Six fuse holders stand side by side, and this conductor joins their outputs into one.

Datum: middle of the row, at the holders' top face, in the plane of the terminal screws' tips.

- Six terminals at 17.8 mm pitch, open upwards. Each clamps a conductor up to 10.5 mm wide against the screw tip, 8.5 mm below the datum.
- Each fuse supplies up to 10 A.
- The fourth terminal from the left also clamps the output cable's blade, 7.5 x 2.5 mm, behind this part. The cable's barrel stands upwards behind the blade.
- No more than 3.5 A/mm² anywhere.
- An insulating cover will slide over it from the end.
- 500 V DC, warm enclosure, no moving load. 4,000 a year.

Current density settles the sizes. The part is 1.5 mm copper with a bar 7 mm wide, so 10.5 mm². The output leaves at the fourth fuse, with three fuses on one side and two on the other. The bar therefore carries 30 A at most, or 2.9 A/mm².

Five pins are 5 mm wide and carry 10 A each. The fourth is 10 mm wide, because the other five fuses' 50 A go down it: 50 / 15 = 3.3 A/mm². It lies flat against the cable's blade, so the current crosses face to face and the terminal only presses the two together.

The pins reach 12 mm down, 3.5 mm past the screws' axes. The bar is folded forwards with its top 5 mm above the holders, away from the cable's barrel, and offers a plain edge for the cover. The blank is laser-cut, all pins are folded in one stroke at a 1.5 mm inside radius, and the comb is tinned.

The part in FreeCAD (millimetres):

```python
"""Comb. z = 0 is the top of the fuse holders, y = 0 the tips of their terminal screws."""

import math

import FreeCAD as App
import Part
from FreeCAD import Vector

STRINGS = 6
POLE = 17.8
COMB_T, COMB_PIN, COMB_PIN_LENGTH, COMB_BAR, COMB_REACH, COMB_TOP = 1.5, 5, 12, 7, 11, 5
FEED_POLE, FEED_PIN = 3, 10  # the wide pin passes the output face to face into the cable's blade; the terminal only presses them
COMB_PINS = [((n - (STRINGS - 1) / 2) * POLE, FEED_PIN if n == FEED_POLE else COMB_PIN) for n in range(STRINGS)]
COMB_LENGTH = (STRINGS - 1) * POLE + COMB_PIN
COMB_LINE = [(COMB_T - COMB_REACH, COMB_TOP - COMB_T / 2), (COMB_T / 2, COMB_TOP - COMB_T / 2), (COMB_T / 2, -COMB_PIN_LENGTH)]


def folded(line, thickness, radius):
    """Section of a sheet that is folded along a middle line."""
    start, corner, end = line
    half = thickness / 2
    outer = radius + thickness
    y, z = corner[0] - radius - half, corner[1] - radius - half  # centre of the fold
    diagonal = math.sqrt(0.5)

    a = Vector(0, start[0], start[1] + half)
    b = Vector(0, y, z + outer)
    c = Vector(0, y + outer, z)
    d = Vector(0, end[0] + half, end[1])
    e = Vector(0, end[0] - half, end[1])
    f = Vector(0, y + radius, z)
    g = Vector(0, y, z + radius)
    h = Vector(0, start[0], start[1] - half)
    outer_middle = Vector(0, y + outer * diagonal, z + outer * diagonal)
    inner_middle = Vector(0, y + radius * diagonal, z + radius * diagonal)

    return Part.Face(Part.Wire([
        Part.makeLine(a, b),
        Part.Arc(b, outer_middle, c).toShape(),
        Part.makeLine(c, d),
        Part.makeLine(d, e),
        Part.makeLine(e, f),
        Part.Arc(f, inner_middle, g).toShape(),
        Part.makeLine(g, h),
        Part.makeLine(h, a),
    ]))


section = folded(COMB_LINE, COMB_T, COMB_T)
section.translate(Vector(-COMB_LENGTH / 2, 0, 0))
sheet = section.extrude(Vector(COMB_LENGTH, 0, 0))

height = COMB_TOP + COMB_PIN_LENGTH
bar = Part.makeBox(COMB_LENGTH, COMB_BAR, height, Vector(-COMB_LENGTH / 2, COMB_T - COMB_REACH, -COMB_PIN_LENGTH))
pins = [
    Part.makeBox(width, COMB_REACH, height, Vector(x - width / 2, -COMB_REACH / 2, -COMB_PIN_LENGTH))
    for x, width in COMB_PINS
]
outline = bar.multiFuse(pins).removeSplitter()

comb = sheet.common(outline).removeSplitter()

result = comb
Part.show(result)
```
